Between an adjustable stud and a hardened tip we need the body of a docking pin. Its lower face is the shoulder that stands on the mould and sets the docking depth; call that z = 0.

From above comes a stud: M16 × 1.5, crests 16.00, 22 mm of thread in the sleeve, then a 13.98 pilot 22 long. Its lock nut beds on the top face at z 80. From below comes the tip: 20 across under the shoulder, with a 13.97 pilot 10 long, then M10 up to z 28. Both must run true to one axis.

The shoulder lands on either of two steel bush faces, one with a round 20 mm hole, the other with a slot 20 × 23. The load is 300 N upward, or 300 N sideways at the tip's end, 27 mm below the shoulder. Eight a year.

Everything shares one axis, so the sleeve is turned from 25 mm 6061-T6 and anodised.

For the stud there is a 16.02 land at the mouth, 6 long, then the thread to 24.5 deep, then a reamed 14 mm seat that grips about 14 mm of its pilot. For the tip there is a 14 mm seat, 11 deep, with M10 tapped behind it to z 31. Both ends are guided by plain bores, and the threads only pull.

The lower edge has a 1.5 mm chamfer, which leaves a face 22 across. On the slotted bush only about 12 mm² of it is sure to land, so 300 N gives up to 25 N/mm², which the aluminium bears.

Sideways, 300 N at 107 mm below the top face bends the bored section to 25 N/mm².

The model, in CadQuery:

```python
"""Pin sleeve. z = 0 on the shoulder that meets the mould."""

import cadquery as cq

PITCH = {2.5: 0.45, 3: 0.5, 4: 0.7, 5: 0.8, 6: 1, 8: 1.25, 10: 1.5, 16: 1.5}  # M16 is the fine thread
TAP_DRILL = {2.5: 2.05, 3: 2.5, 4: 3.3, 5: 4.2, 6: 5, 8: 6.8, 10: 8.5, 16: 14.5}
LEAD_IN = 0.5
REAM_STOCK = 0.2
REAM_ROOM = 0.9
PIN_D = 25
STUD = 16
STUD_IN_SLEEVE = 22
PILOT_D = 14
SLEEVE_PILOT_L = 22
LAND_L = 6
STUD_PLAY = 0.02
PIN_SLEEVE_L = 80
PIN_CHAMFER = 1.5
TIP_PILOT_D = 14
TIP_PILOT_L = 10
TIP_THREAD = 10
TIP_THREAD_L = 18
SLEEVE_DEPTH = STUD_IN_SLEEVE + 2.5
SLEEVE_PILOT_DEPTH = STUD_IN_SLEEVE + SLEEVE_PILOT_L + 1
TIP_SEAT_DEPTH, TIP_TAP_DEPTH = TIP_PILOT_L + 1, TIP_PILOT_L + TIP_THREAD_L + 3


def pilot_depth(size, depth):
    return depth + 3 * PITCH[size]


def drill(body, mouth, d, depth, lead_in=0):
    body = body.cut(mouth.circle(d / 2).extrude(depth))
    if lead_in:
        body = body.cut(
            cq.Workplane(obj=cq.Solid.makeCone(d / 2 + lead_in, d / 2, lead_in, mouth.plane.origin, mouth.plane.zDir))
        )
    return body


def tap(body, mouth, size, depth, pilot=None):
    body = drill(body, mouth, size, depth)
    return drill(body, mouth, TAP_DRILL[size], pilot or pilot_depth(size, depth))


def ream(body, mouth, d, depth):
    body = drill(body, mouth, d, depth)
    return drill(body, mouth, d - REAM_STOCK, depth + REAM_ROOM)


def stud_seat(body, mouth, depth, pilot):
    """Two bores in line hold the stud's axis, whatever its thread's play: a land for the crests at the mouth, and the pilot's seat behind the thread"""
    body = drill(body, mouth, STUD + STUD_PLAY, LAND_L, LEAD_IN)
    body = tap(body, mouth, STUD, depth)
    return ream(body, mouth, PILOT_D, pilot)


top = cq.Workplane(cq.Plane(origin=(0, 0, PIN_SLEEVE_L), xDir=(1, 0, 0), normal=(0, 0, -1)))
bottom = cq.Workplane("XY")

sleeve = (
    cq.Workplane("XY")
    .circle(PIN_D / 2)
    .extrude(PIN_SLEEVE_L)
    .faces("<Z")
    .edges()
    .chamfer(PIN_CHAMFER)
    .faces(">Z")
    .edges()
    .chamfer(LEAD_IN)
)
sleeve = stud_seat(sleeve, top, SLEEVE_DEPTH, SLEEVE_PILOT_DEPTH)
sleeve = drill(sleeve, bottom, TIP_PILOT_D, TIP_SEAT_DEPTH, LEAD_IN)
sleeve = tap(sleeve, bottom, TIP_THREAD, TIP_TAP_DEPTH, PIN_SLEEVE_L)

result = sleeve
```
